A 1 mm stainless cord makes a half turn inside a telescopic arm, and its two runs must lie 18 mm apart. Design the wheel that it runs on. The wheel turns on a fixed 5 mm steel pin, in a space 4.6 mm wide, and the nearest wall is 11 mm from the pin's axis. In use the two runs together pull with at most 160 N, and with 350 N if the arm jams. The cord moves at 25 mm/s, a few times an hour, and the place can't be reached for oiling. Production takes 240 wheels a year.

At 25 mm/s this wheel turns at only 27 rpm, so it needs no rolling bearing. Acetal runs dry on a steel pin, and I turn it with bore and groove in one chucking so that the groove runs true.

The cord's centreline must lie on an 18 mm circle, which puts the groove's floor at 17 mm. The groove is 1.2 mm wide with a flat floor, and flanges of 20 mm diameter stand 1.5 mm above that floor, higher than the cord, to keep it in.

A width of 4 mm leaves 0.6 mm of side play, and the 5.1 mm bore runs freely on the pin. The bore's pressure is 160 N/(5 × 4 mm) = 8 N/mm² in use and 17.5 N/mm² in a jam, which solid acetal can take at this speed.

CAD program (build123d, mm):

```python
"""Cord sheave."""

from build123d import *

CUT = Mode.SUBTRACT
CORD_D, CORD_PCD, CORD_SHEAVE_D, CORD_SHEAVE_W, CORD_PIN_D = 1, 18, 20, 4, 5  # stainless cord of 7 x 49 wires


def about(size, middle=0):
    return middle - size / 2, middle + size / 2


def turned(profile, mode=Mode.ADD, radii=()):
    """A body of revolution about z from (diameter, z) corners, with a radius for each if given."""
    with BuildSketch(Plane.XZ) as half:
        with BuildLine():
            Polyline(*[(d / 2, z) for d, z in profile], close=True)
        make_face()
        for (d, z), r in zip(profile, radii):
            if r:
                fillet(half.vertices().sort_by_distance((d / 2, z, 0))[0], r)
    revolve(half.sketch, Axis.Z, mode=mode)


def steps(z, *runs, bore=0):
    """The profile of a stepped round part that starts at z: (diameter, length) for each step."""
    profile = [(bore, z)]
    for d, length in runs:
        profile += [(d, z), (d, z := z + length)]
    return profile + [(bore, z)]


def sheave_profile(d, pitch, width, bore, thick, groove):
    """A sheave with a flat-bottomed groove of that width, for a rope or lead that is so thick."""
    return steps(-width / 2, (d, width), bore=bore), (pitch - thick, *about(groove))


CORD_SHEAVE = sheave_profile(CORD_SHEAVE_D, CORD_PCD, CORD_SHEAVE_W, CORD_PIN_D + 0.1, CORD_D, CORD_D + 0.2)


def make_sheave(profile, groove):
    d, z0, z1 = groove
    with BuildPart() as sheave:
        turned(profile)
        turned(steps(z0, (2 * d, z1 - z0), bore=d), CUT)
    return sheave.part


result = make_sheave(*CORD_SHEAVE)
```
